Under a drone's left wing a hatch closes a window of 62 x 50 mm and carries the aileron's servo, so that both come out together. From the window's centre, the servo's output axis lies 10 mm ahead and 12 mm inside the wing's outer face, parallel to the span. Its ears bear on a plane 3.9 mm outboard of the centre, with holes for 2.9 mm tapping screws on 49.5 x 10; the case between them is 40.4 x 20. A 30 mm arm, 7 wide and 3 thick, swings up to 46 degrees either way, out through the hatch 19 mm outboard of the centre. Four M3 threads on 72 x 60 wait behind the skin, under a 1 mm rubber bedding, the servo can stall at 3.2 N m, and the hatch lives in sun and wind; 60 a year.

A flat cover with two tall lugs is awkward to mill and too rare to mould at 60 a year, so I print it. ASA stands sunlight. It is printed on its outer face, which comes out flat, with the lugs growing upward and solid.

The cover is 82 x 70 x 2 mm and overlaps the window by 10 mm all round, enough for four 3.4 mm screw holes. A pad of 60 x 48 mm on its inner face makes it 4.5 mm thick inside the window. The lugs stand just outside the servo's case and measure 60.6 mm over their ends, so they pass the 62 mm window. Each is 9 mm deep for the tapping screws, with 2.3 mm pilots.

A stalled servo pulls at its arm with 3.2 / 0.030 = 107 N. Half of that, 10 mm above the pad, bends each lug of 9.8 x 9 mm to 4 MPa across the printed layers, and the arm's offset adds about as much again; a stall test should confirm it. A slot of 50 x 5.5 mm lets the arm swing, which takes 21 mm each way. It also lets the arm's end through when the servo goes in with its arm at 43 degrees, as for a drooped aileron, which takes 24 mm. It leaves a bridge of 6 mm at its front end, where a slot of 54 mm would leave only 4.

The pad is there for the lugs. Each lug hands about 53 x 13 = 690 N mm on to the cover, which would bend 2 mm of ASA, over a width of 30 mm, to 35 MPa before the arm's offset adds its share; a print breaks at about 40. At 4.5 mm the 35 MPa comes down to 7, and the servo still clears the pad by 0.35 mm.

CAD program (build123d, mm):

```python
"""Left wing hatch. The origin is on the wing's outer face, 10 mm ahead and 25 mm outboard of the window's centre; x runs aft, y inboard and z into the wing."""

import math
from types import SimpleNamespace
from build123d import *

PAD_GAP = 0.85
CLEAR = {2.2: 2.5, 2.9: 3.2, 3: 3.4, 4: 4.5, 5: 5.5, 6: 6.6}  # clearance holes
PILOT = {2.2: 1.7, 2.9: 2.3}  # for tapping screws
WING = Pos(617, 0, 406) * Rot(0, 2, 0)
CHORD = 345
EDGE = 1.1
TAPER_Y = 1725
WING_FLANKS = {1: [(8, 52), (40, 26), (130, 12), (340, 0), (400, -9.6)], -1: [(8, 26), (38, 10), (235, -2.6)]}
TIP_FLANKS = {1: [(4, 35), (35, 13), (240, 5.5), (740, 0), (780, -4.8)], -1: [(4, 15), (40, 3), (600, -0.9)]}
AILERON_Y = (1170, 1650)
HINGE_X = 235
ARM = 30
SERVO_HIGH = 12
BALL_HALF = 4.5
HORN_THICK = 3
SERVO_CASE = (40.4, 20)
SERVO_AXIS = 10.1
SERVO_HOLES = (49.5, 10)
SERVO_BACK = 21.1
HATCH = (82, 70)
HATCH_SCREWS = (72, 60)
HATCH_MIDDLE = (10, -25)
HATCH_THICK = 2
HATCH_PAD = (60, 48, 2.5)  # stiffens the cover under the lugs, inside the window
ARM_SLOT = (50, 5.5)
HIGH = (Align.CENTER, Align.CENTER, Align.MAX)
X, Y, Z = Vector(1, 0, 0), Vector(0, 1, 0), Vector(0, 0, 1)


def sin(a):
    return math.sin(math.radians(a))


def cos(a):
    return math.cos(math.radians(a))


def grid(size, middle=(0, 0)):
    return [(middle[0] + i * size[0] / 2, middle[1] + j * size[1] / 2) for i in (-1, 1) for j in (-1, 1)]


def point(frame, *at):
    return (frame * Pos(Vector(*at))).position


def way(frame, *to):
    return point(frame, *to) - frame.position


def pose(origin, z, x=None):
    return Location(Plane(Vector(origin), x_dir=x, z_dir=z))


def chain(*runs):
    """A closed wire of runs: three points are an arc, two a line, one a corner; lines bridge the gaps."""
    runs, edges = [[Vector(p) for p in run] for run in runs], []
    for run, after in zip(runs, runs[1:] + runs[:1]):
        if len(run) > 1:
            edges.append(Edge.make_three_point_arc(*run) if len(run) == 3 else Edge.make_line(*run))
        if (after[0] - run[-1]).length > 1e-6:
            edges.append(Edge.make_line(run[-1], after[0]))
    return Wire(edges)


def flank(arcs, k, chord, edge, wall, end):
    """One side of a section, wall inside its face, as runs of (x, height) from the nose to x = end."""
    x, z, heading, runs = 0, 0, 90, []
    for size, to in arcs:
        r = size * k
        if to == heading:
            runs.append([(x + s * cos(to) + wall * sin(to), z + s * sin(to) - wall * cos(to)) for s in (0, r)])
            x, z = x + r * cos(to), z + r * sin(to)
            continue
        cx, cz = x + r * sin(heading), z - r * cos(heading)
        runs.append([(cx - (r - wall) * sin(a), cz + (r - wall) * cos(a)) for a in (heading, (heading + to) / 2, to)])
        x, z, heading = cx - r * sin(to), cz + r * cos(to), to
    start, slope = runs[-1][-1], (edge - z) / (chord - x)
    return runs + [[start, (end, start[1] + (end - start[0]) * slope)]]


def wing_flank(y, side, wall=0.0, end=CHORD):
    arcs = (WING_FLANKS if y <= TAPER_Y else TIP_FLANKS)[side]
    return [[(x, y, side * z) for x, z in run] for run in flank(arcs, 1, CHORD, EDGE, wall, end)]


def half_wire(runs, base):
    """One flank closed at the height base."""
    (x0, y, _), (x1, _, _) = runs[0][0], runs[-1][-1]
    return chain(*runs, [(x1, y, base)], [(x0, y, base)])


def wing_face(x, y, side, wall=0.0):
    """A place on the wing's face, with z out of it."""
    edge = next(e for e in half_wire(wing_flank(y, side, wall), -side).edges() if e.bounding_box().min.X < x < e.bounding_box().max.X and side * e.center().Z > 0)
    low, high = (0, 1) if (edge @ 0).X < (edge @ 1).X else (1, 0)
    for _ in range(30):
        middle = (low + high) / 2
        low, high = (middle, high) if (edge @ middle).X < x else (low, middle)
    along = (edge % low) * math.copysign(1, (edge % low).X)
    return pose(edge @ low, along.cross(Y) * side, along)


def control(panel, root, tip, slope, floor, **sizes):
    """A surface hinged from root to tip on a panel's upper skin; floor is the flat lower skin, with z into the panel. Places are in the panel's frame."""
    c = SimpleNamespace(panel=panel, **sizes)
    hinge, aft = (tip - root).normalized(), Vector(cos(slope), 0, -sin(slope))
    up, inward = aft.cross(hinge).normalized(), way(floor, Z)
    middle = root + (tip - root) * c.station
    c.top = pose(middle, up, hinge.cross(up))  # on the hinge line at the horn, y along it
    c.drooped = c.top * Rot(0, c.droop, 0)
    c.skew = c.top.inverse() * pose(middle, up, aft)
    c.surface = c.drooped * c.skew  # x along the airflow
    c.ends = [point((c.top * c.skew).inverse(), p) for p in (root, tip)]
    level = (inward - hinge * inward.dot(hinge)).normalized()
    c.link = pose(middle + hinge * (BALL_HALF + HORN_THICK / 2), level, hinge.cross(level))  # the plane of the rod
    rise = (SERVO_HIGH - (point(c.link, -c.ahead, 0, 0) - floor.position).dot(inward)) / level.dot(inward)
    c.pivot = Vector(-c.ahead, 0, rise)
    c.hatch = pose(point(c.link, c.pivot) - inward * SERVO_HIGH, inward, way(c.link, X))
    c.servo = c.link * pose(c.pivot - Y * SERVO_BACK, Y, -X)
    eye = lambda angle: point(c.link.inverse() * c.top * Rot(0, angle, 0), c.eye[0], BALL_HALF + HORN_THICK / 2, c.eye[1])
    crank = lambda angle: c.pivot + Vector(sin(angle), 0, -cos(angle)) * ARM
    c.rod = (eye(0) - crank(c.neutral)).length

    def arm_angle(angle):
        to = eye(angle) - c.pivot
        return math.degrees(math.atan2(to.X, -to.Z) - math.acos((ARM**2 + to.length**2 - c.rod**2) / (2 * ARM * to.length)))

    c.balls = [point(c.link, p) for p in (crank(arm_angle(c.droop)), eye(c.droop))]
    c.axis = hinge
    c.arm = pose(c.servo.position, hinge, c.balls[0] - point(c.link, c.pivot))
    c.range = [-c.up - c.droop, c.down - c.droop]
    c.servo_range = [round(arm_angle(c.droop) - arm_angle(a), 1) for a in (-c.up + 0.2, c.down - 0.2)]
    return c


def wing_hinge(y):
    return Vector(wing_flank(y, 1, end=HINGE_X)[-1][-1])


WING_SLOPE = math.degrees(math.atan2(wing_hinge(0).Z - EDGE, CHORD - HINGE_X))
WING_FLOOR = wing_face(HINGE_X, 0, -1) * Rot(180, 0, 0)
AILERON = control(WING, *map(wing_hinge, AILERON_Y), WING_SLOPE, WING_FLOOR, station=0.5, chords=[(CHORD - HINGE_X) / cos(WING_SLOPE)] * 2,
                  wedge=12.2, lean=45, droop=30, up=25, down=32, ahead=62, neutral=6, horn_x=36, eye=(24, -40), strip=(50, 25))
SERVO_EAR_HOLES = grid(SERVO_HOLES, (SERVO_AXIS - SERVO_CASE[0] / 2, 0))
HATCH_HOLES = grid(HATCH_SCREWS, HATCH_MIDDLE)


def servo_hatch(c):
    servo = c.hatch.inverse() * c.servo
    with BuildPart() as hatch:
        for side in (-1, 1):  # lugs for the servo's ears
            with Locations(servo * Pos(SERVO_AXIS - SERVO_CASE[0] / 2 + side * (SERVO_CASE[0] / 2 + 5.2), way(servo, Y).Z * -2, 0)):
                Box(9.8, 24, 9, align=HIGH)
        with BuildSketch(Plane.XY.offset(-PAD_GAP)):
            with Locations(HATCH_MIDDLE):
                RectangleRounded(*HATCH, 5)
            with Locations(*HATCH_HOLES):
                Circle(CLEAR[3] / 2, mode=Mode.SUBTRACT)
            with Locations((0, -BALL_HALF - HORN_THICK / 2)):
                RectangleRounded(*ARM_SLOT, 1, mode=Mode.SUBTRACT)
        extrude(amount=-HATCH_THICK)
        with BuildSketch(Plane.XY.offset(-PAD_GAP)):
            with Locations(HATCH_MIDDLE):
                RectangleRounded(*HATCH_PAD[:2], 2)
            with Locations((0, -BALL_HALF - HORN_THICK / 2)):
                RectangleRounded(*ARM_SLOT, 1, mode=Mode.SUBTRACT)
        extrude(amount=HATCH_PAD[2])
        with Locations(*[servo * Pos(x, y) for x, y in SERVO_EAR_HOLES]):
            Cylinder(PILOT[2.9] / 2, 9, align=HIGH, mode=Mode.SUBTRACT)
    return hatch.part


part = servo_hatch(AILERON)

result = mirror(part, about=Plane.XZ)
```
